Two frames in a lab jack slide through each other on hardened, chromed rods of 9.97 mm diameter. Please design the bearing between a rod and the steel crossbar that it passes through.

The crossbar is 16 mm thick along the rod. Measured from the rod's axis, the nearest hole or end face of the bar is 9 mm away, and its top and bottom are 10 mm away. The hole in the bar will be made to suit you.

The stroke is 75 mm, wound by hand in about 43 turns of a knob. With the load centred the bearing only guides; allow 49 N sideways for a load that stands off centre. Play lets the platform rock, so keep it to a few hundredths. Grease at assembly is all it gets. 200 a year.

Ball bushings for a 10 mm rod are about 19 mm across, too large for the 9 mm to the next hole. A plain bronze sleeve does the job at hand speed.

I turn it from phosphor bronze, 10 mm bore and 12 mm outside. The 1 mm wall leaves 3 mm of steel to the nearest hole or face. It is 16 mm long, the full thickness of the bar, because length is what resists rocking. The pressure is 49 N / (10 x 16 mm) = 0.3 MPa, so wear will be slow.

The outside is 0.04 mm over its seat for a press fit. Pressing closes the bore a little, so it is burnished to size afterwards, which leaves 0.03 mm of play on the rod. Chamfers of 0.3 mm at both ends guide the bush into the bar and the rod into the bush.

The part in CadQuery (millimetres):

```python
"""Guide bush."""

import cadquery as cq

PRESS = 0.04
LEAD_IN = 0.3
BUSH_D = 12
BAR_T = 16
ROD_D = 10

bore = ROD_D
d = BUSH_D + PRESS
length = BAR_T
edge = LEAD_IN

result = (
    cq.Workplane("XY")
    .circle(d / 2)
    .circle(bore / 2)
    .extrude(length)
    .faces("|Z")
    .edges()
    .chamfer(edge)
)
```
